- Links shoulder and elbow on the left of a light teaching robot.
- Datum: the shoulder axis at this link's inner face; x outward, y back, z up, in mm.
- Shoulder: a four-armed servo horn fills x = 0.1 to 3.8, long arms vertical, 17.2 over the tips. Two screws, 6 from the axis, reach 3.5 beyond it. The centre screw, head 3.8 across, is driven from outside.
- Elbow servo: axis at y = 0, z = −52, shaft outward, ears seated at x = 13.2. Case 22.8 × 12.2, 15.9 deep, shaft 6.1 from its lower end, where its lead leaves. Two 2 × 7 tapping screws, 28.2 apart and centred on the case, go through its ears, which are 2.5 thick.
- Elbow and wrist leads, flat and 1.1 thick, climb the back and mustn't pull on their servos.
- Holding the arm level takes 0.044 N m of the shoulder's 0.07, so every gram counts; stall gives 0.21.
- Indoors; 100 a year.

Weight here loads the shoulder and the waist beyond it, so I core the arm wherever no screw or servo needs material. It is filament-printed in PLA, lying on the shoulder block's face. The layers then run along the arm, and the hollows narrow to roofs that need no support. Outside, the elbow's plate hangs 5 mm above the bed, so it and the barrel's round underside are printed on support that breaks off.

The shoulder end is a six-sided block, 28 × 23 mm, under a rounded cap. Inside it, a tube of 4.6 mm bore leads the screwdriver to the centre screw. A rib gives the horn's two screws 4.6 mm of material where they need 3.5.

Below is a hollow barrel, 25.4 mm across. A curved tunnel in its back takes a cable tie over both leads.

The elbow servo sits in a plate 8.2 mm thick and 23 mm wide, which leaves about 5 mm on each side of its window. The plate's lower end is round.

The model, in build123d:

```python
"""Left upper arm."""

import math
from functools import cache
from build123d import *

CASE_L, CASE_W = 22.8, 12.2
CASE_UP, CASE_DOWN = 6.8, 15.9  # case above and below the ears' underside
CASE_SHORT = 6.1  # shaft from the nearer end of the case
CASE_MID = CASE_SHORT - CASE_L / 2
BOSS_H = 4
SPLINE_H = 3
SPLINE_TOP = CASE_UP + BOSS_H + SPLINE_H
WIRE_D = 1.1
HORN_HUB_D = 7.2
HORN_CAP = 1.2
HORN_ROOT_W = 6.9
HORN_TIP_W = 4
HORN_LONG = 16
HORN_CLIP = 8.6
HORN_TOP = SPLINE_TOP + HORN_CAP
HORN_SCREW_R = 6  # the holes in a horn's arms that are opened to a pilot's size
HORN_HOLES = (-HORN_SCREW_R, HORN_SCREW_R)
HORN_PILOT_D = 1.3
HORN_PILOT_L = 4
PILOT_D = 1.6
PILOT_L = 5.1
PILOT_POINT = 0.5
HEAD_BORE_D = 4.6
TIE_BEND = 0.5
TIE_SLOT_W = 3.5
TIE_SLOT_T = 2
LEAD_LOOP = (6, 3.6)
PLAY = 0.25  # each side of a servo case
END_PLAY, PILOT_PITCH = 0.9, 28.2  # the screws stand at the outer ends of the ears' holes
PILOTS = (CASE_MID - PILOT_PITCH / 2, CASE_MID + PILOT_PITCH / 2)
LEAD_NOTCH_W, LEAD_NOTCH_IN, LEAD_LAND, LEAD_ROOM = 4.4, 0.3, 5.8, 3.6
LEAD_IN = 0.4
LINK_GAP = 0.4  # between the gear cover and the driven link
LINK_FACE = CASE_UP + BOSS_H + LINK_GAP  # the driven link's face, from the ears
POCKET_DEPTH, HORN_CLEAR, HORN_BACKING, HORN_BOSS_D = HORN_TOP - LINK_FACE, 0.25, 4.6, 4.6
SLOT_W = HORN_TIP_W + 2 * HORN_CLEAR
SLOT_L = HORN_CLIP + 0.4  # a horn slot that ends blind
WINDOW_L, WINDOW_W, WINDOW_DEPTH = CASE_L + 2 * END_PLAY, CASE_W + 2 * PLAY, CASE_DOWN + 0.3
THROUGH = 60  # a cut that runs right out of its piece
TIE_SINK = LEAD_LOOP[0] - 2 * WIRE_D + TIE_SLOT_T  # how deep the tunnel of a tie over two flat leads goes
SKIN, RIB, CORE_TOP = 1.6, 1.4, 0.68  # walls of the cored pieces, and how far a core narrows under its bullet
BAND_H, BAND_DEPTH, BULLET_STEP = 0.8, 0.7, 0.2
ARM_BLOCK_L, ARM_BLOCK_D, ARM_BLOCK_SIDE, ARM_BLOCK_H, ARM_BLOCK_Z = 17.7, 28, 12, 23, -0.6
CAP_RX, CAP_RY, CAP_RZ = 7.2, 13.6, 10.9
ARM_X, ARM_R, ARM_TIP, ARM_BAND, ARM_BARREL = 12.7, 12.7, -5.2, -21.5, -27.8
ARM_PLATE_T, ARM_PLATE_D, ARM_PLATE_LOW, ELBOW_SEAT, UPPER_ARM_L = 8.2, 23, 17.8, 13.2, 52
ARM_TIE_Z, ARM_CORE_TAPER, CAP_CELL_L, CAP_CELL_TOP = -24.8, 7.5, 3.6, 0.68
LOW, HIGH = (Align.CENTER, Align.CENTER, Align.MIN), (Align.CENTER, Align.CENTER, Align.MAX)
X, Y, Z = Vector(1, 0, 0), Vector(0, 1, 0), Vector(0, 0, 1)


def facing(at, shaft, lead):
    """The place of a servo or of a horn pocket: its z along the shaft, its x toward the case's short end."""
    return Plane(origin=at, x_dir=lead, z_dir=shaft).location


def block(x, y, z, mode=Mode.ADD):
    """A box between two values on each axis."""
    with Locations((sum(x) / 2, sum(y) / 2, sum(z) / 2)):
        Box(abs(x[1] - x[0]), abs(y[1] - y[0]), abs(z[1] - z[0]), mode=mode)


def both(half):
    return (-half, half)


@cache
def servo_seat(depth=WINDOW_DEPTH):
    """The window for a micro servo's case, with its lead-in, the notch that its lead passes through, and the two pilot holes."""
    with BuildPart() as seat:
        with BuildSketch():
            with Locations((CASE_MID, 0)):
                Rectangle(WINDOW_L, WINDOW_W)
        extrude(amount=-depth)
        with BuildSketch():
            with Locations((CASE_MID, 0)):
                Rectangle(WINDOW_L, WINDOW_W + 2 * LEAD_IN)
        with BuildSketch(Plane.XY.offset(-LEAD_IN)):
            with Locations((CASE_MID, 0)):
                Rectangle(WINDOW_L, WINDOW_W)
        loft(ruled=True)
        land = CASE_SHORT + END_PLAY
        with BuildSketch(Plane.XZ):
            Polygon((0, 0), (land + LEAD_NOTCH_IN, 0), (land, -LEAD_NOTCH_IN), (land, -LEAD_LAND), (CASE_SHORT + LEAD_ROOM, -LEAD_LAND),
                    (CASE_SHORT + LEAD_ROOM, -depth), (0, -depth), align=None)
        extrude(amount=LEAD_NOTCH_W / 2, both=True)
        with Locations(*[(x, 0, 0) for x in PILOTS]):
            Cylinder(PILOT_D / 2, PILOT_L - PILOT_POINT, align=HIGH)
            with Locations((0, 0, PILOT_POINT - PILOT_L)):
                Cone(PILOT_D / 2 - PILOT_POINT, PILOT_D / 2, PILOT_POINT, align=HIGH)
    return seat.part


def long_arms(back, ahead, clear=0):
    """The corners of a horn's tapered arms, from so far behind its axis to so far ahead."""
    half = lambda r: (HORN_ROOT_W - (HORN_ROOT_W - HORN_TIP_W) * abs(r) / (HORN_LONG - HORN_TIP_W / 2)) / 2 + clear
    flank = [(r, -half(r)) for r in sorted({-back, 0, ahead})]
    return flank + [(r, -y) for r, y in reversed(flank)]


@cache
def horn_pocket(back, ahead, across, bore=THROUGH):
    """The pocket of a clipped horn, with a slot along its long arms and one across if it has short arms, the pilots of its two screws,
    and the way to the centre screw, whose head bears on the horn."""
    hub = HORN_HUB_D / 2 + HORN_CLEAR
    with BuildPart() as pocket:
        with BuildSketch():
            Polygon(*long_arms(SLOT_L, SLOT_L, HORN_CLEAR), align=None)
            Circle(hub)
            with Locations(((ahead - back) / 2, 0)):
                Rectangle(back + ahead, SLOT_W)
            if across:
                Rectangle(SLOT_W, 2 * across)
        extrude(amount=POCKET_DEPTH)
        Cone(hub + LEAD_IN, hub, LEAD_IN, align=LOW)
        Cylinder(HEAD_BORE_D / 2, POCKET_DEPTH + bore, align=LOW)
        with Locations(*[(r, 0, POCKET_DEPTH) for r in HORN_HOLES]):
            Cylinder(HORN_PILOT_D / 2, HORN_PILOT_L - PILOT_POINT, align=LOW)
            with Locations((0, 0, HORN_PILOT_L - PILOT_POINT)):
                Cone(HORN_PILOT_D / 2, HORN_PILOT_D / 2 - PILOT_POINT, PILOT_POINT, align=LOW)
    return pocket.part


@cache
def band(loop, thick, wide):
    """A band round a tie's loop: what it holds runs along z, and its head would be on +x."""
    deep, across = loop
    with BuildPart() as ring:
        with BuildSketch():
            with Locations((-deep / 2, 0)):
                RectangleRounded(deep + 2 * thick, across + 2 * thick, TIE_BEND + thick)
                RectangleRounded(deep, across, TIE_BEND, mode=Mode.SUBTRACT)
        extrude(amount=wide / 2, both=True)
    return ring.part


def tie_way(loop):
    """The curved tunnel that leads a cable tie under a bar of its piece."""
    return band(loop, TIE_SLOT_T, TIE_SLOT_W)


@cache
def bullet(rx, ry, height):
    """A paraboloid that stands on an ellipse."""
    with BuildPart() as dome:
        with BuildSketch(Plane.XZ):
            with BuildLine():
                Bezier((rx, 0), (rx / 2, height), (0, height))
                Polyline((0, height), (0, 0), (rx, 0))
            make_face()
        revolve(axis=Axis.Z, revolution_arc=360)
        if ry != rx:
            scale(by=(1, ry / rx, 1))
    return dome.part


@cache
def barrel(rx, ry, height, rise, seam=BAND_H):
    """The round middle of a limb, standing on z = 0: a barrel, a seam, and a bullet that rises above them."""
    with BuildPart() as body:
        with BuildSketch():
            Ellipse(rx, ry)
        extrude(amount=height - seam)
        with BuildSketch():
            Ellipse(rx - BAND_DEPTH, ry - BAND_DEPTH)
        extrude(amount=height)
        with Locations((0, 0, height)):
            add(bullet(rx - BULLET_STEP, ry - BULLET_STEP, rise))
    return body.part


@cache
def egg(rx, ry, rz):
    """An ellipsoid, turned about x."""
    with BuildPart() as body:
        with BuildSketch():
            Ellipse(rx, ry)
            Rectangle(2 * rx, ry, align=(Align.CENTER, Align.MIN), mode=Mode.INTERSECT)
        revolve(axis=Axis.X)
        if rz != ry:
            scale(by=(1, 1, rz / ry))
    return body.part


@cache
def core(rx, ry, straight, taper):
    """The hollow of a barrel and its bullet: eight-sided to print without support, flat behind the tie's tunnel."""
    corners, wall = [math.radians(45 * k + 22.5) for k in range(8)], RIB + BAND_DEPTH
    with BuildPart() as hollow:
        for z, size in ((SKIN, 1), (straight, 1), (straight + taper, CORE_TOP)):
            with BuildSketch(Plane.XY.offset(z)):
                Polygon(*[(size * (rx - wall) * math.cos(a), size * (ry - wall) * math.sin(a)) for a in corners], align=None)
        loft(ruled=True)
        block(both(rx), (ry - TIE_SINK - RIB, ry), (0, straight + taper), Mode.SUBTRACT)
    return hollow.part


ELBOW_SEAT_AT = facing((ELBOW_SEAT, 0, -UPPER_ARM_L), X, -Z)
ARM_TIE = facing((ARM_X, ARM_R + 2 * WIRE_D, ARM_TIE_Z), Z, Y)


@cache
def make_left_upper_arm():
    round_z = -UPPER_ARM_L - ARM_PLATE_LOW + ARM_PLATE_D / 2
    half = [(0, -ARM_BLOCK_H / 2), (ARM_BLOCK_D / 2, -ARM_BLOCK_SIDE / 2), (ARM_BLOCK_D / 2, ARM_BLOCK_SIDE / 2)]
    hexagon = half + [(-y, -z) for y, z in half]
    inner, neck = 1 - 2 * SKIN / ARM_BLOCK_H, 1 - 4 * SKIN / ARM_BLOCK_H
    with BuildPart() as hollow:  # in block and cap, round the centre screw's tube and a rib for the horn's screws
        for x, size in ((POCKET_DEPTH + SKIN, inner), (ARM_BLOCK_L - 2 * SKIN, inner), (ARM_BLOCK_L, neck), (ARM_BLOCK_L + CAP_CELL_L, neck * CAP_CELL_TOP)):
            with BuildSketch(Plane(origin=(x, 0, ARM_BLOCK_Z), x_dir=Y, z_dir=X)):
                Polygon(*[(size * y, size * z) for y, z in hexagon], align=None)
        loft(ruled=True)
        Cylinder(HEAD_BORE_D / 2 + RIB, THROUGH, rotation=(0, 90, 0), mode=Mode.SUBTRACT)
        block((0, POCKET_DEPTH + HORN_BACKING), both(HORN_BOSS_D / 2), both(ARM_BLOCK_H), Mode.SUBTRACT)
    with BuildPart() as arm:
        with BuildSketch(Plane(origin=(0, 0, ARM_BLOCK_Z), x_dir=Y, z_dir=X)):
            Polygon(*hexagon, align=None)
        extrude(amount=ARM_BLOCK_L)
        with Locations((ARM_BLOCK_L, 0, ARM_BLOCK_Z)):
            add(egg(CAP_RX, CAP_RY, CAP_RZ))
        with Locations((ARM_X, 0, ARM_BARREL)):
            add(barrel(ARM_R, ARM_R, ARM_BAND - ARM_BARREL, ARM_TIP - ARM_BAND))
        with BuildSketch(Plane.YZ.offset(ELBOW_SEAT)):
            with Locations((0, round_z)):
                Circle(ARM_PLATE_D / 2)
                Rectangle(ARM_PLATE_D, ARM_BARREL - round_z, align=(Align.CENTER, Align.MIN))
        extrude(amount=-ARM_PLATE_T)
        with Locations(facing((0, 0, 0), X, Z)):
            add(horn_pocket(SLOT_L, THROUGH, THROUGH), mode=Mode.SUBTRACT)
        with Locations(ELBOW_SEAT_AT):
            add(servo_seat(), mode=Mode.SUBTRACT)
        with Locations(ARM_TIE):
            add(tie_way(LEAD_LOOP), mode=Mode.SUBTRACT)
        with Locations((ARM_X, 0, ARM_BARREL)):
            add(core(ARM_R, ARM_R, ARM_BAND - ARM_BARREL, ARM_CORE_TAPER), mode=Mode.SUBTRACT)
        add(hollow.part, mode=Mode.SUBTRACT)
    return arm.part


result = make_left_upper_arm()
```
